The cargo floor of a small electric rover, which is also the lid over its battery bay. Millimetres: x from the centreline, y from mid-length toward the tail.

- Carries 150 kg; the whole load may rest on an edge 300 mm wide.
- Lies on cross-members at y -500, -320, -140 and 30. A stiffener, 470 mm long, will be bonded beneath it at y 212; it rests on nothing.
- Its rim presses a foam seal on the hull, held by M6 screws at x ±275, y -446, -218, 10 and 238, and at y -583, x ±70 and ±275. The welded hull may put each nut 1 mm out of place.
- Room: x ±292, y -654 to 262.
- One person lifts it off for service.
- Rain, mud and sliding crates.
- 40 needed a year.

Cross-members at most 180 mm apart allow a plain flat sheet. The worst case there is all 1,470 N on a 300 mm edge midway between two of them: 1,470 x 180 / 4 = 66 N m, over 300 x 3.04² / 6 = 462 mm³, gives 143 MPa. 5052-H32 yields at about 190, so 3.04 mm is enough. Behind the last member, the sheet must pass the stiffener's load to the side screws; a load test has to prove that.

In aluminium the plate weighs 4.3 kg; the same sheet in steel would weigh 12.7, which matters to whoever lifts it.

It measures 582 x 913 mm, with 1 mm of play at the room's sides and rear, 2 mm at its front, and 3 mm corners. The twelve holes are 9 mm for M6, so each screw has 1.5 mm of play all round for the welded hull's errors; flanged heads cover the holes. It is laser-cut with no folds, then powder coated against wet and scratches.

The part in FreeCAD (millimetres):

```python
"""Front deck."""

import FreeCAD as App
import Part
from FreeCAD import Vector

ALU_T = 3.04
WIDE_HOLE = 9
SIDES = (-1, 1)
LIP_SCREW_X = 70
LIP_SCREW_Y = -583
DECK_X = 291
DECK_SCREW_X = 275
FRONT_DECK_Y = (-652, 261)
FRONT_DECK_SCREWS = [(s * DECK_SCREW_X, y) for s in SIDES for y in range(-446, 239, 228)] + [(s * x, LIP_SCREW_Y) for s in SIDES for x in (LIP_SCREW_X, DECK_SCREW_X)]


def holes(shape, points, d, depth):
    return shape.cut([Part.makeCylinder(d / 2, depth, Vector(x, y, 0)) for x, y in points])


def slab(width, length, height, r, corner):
    box = Part.makeBox(width, length, height, corner)
    upright = [e for e in box.Edges if e.BoundBox.ZLength > height / 2]
    return box.makeFillet(r, upright)


def deck_plate(span, screws):
    plate = slab(2 * DECK_X, span[1] - span[0], ALU_T, 3, Vector(-DECK_X, span[0], 0))
    return holes(plate, screws, WIDE_HOLE, ALU_T)


result = deck_plate(FRONT_DECK_Y, FRONT_DECK_SCREWS)
Part.show(result)
```
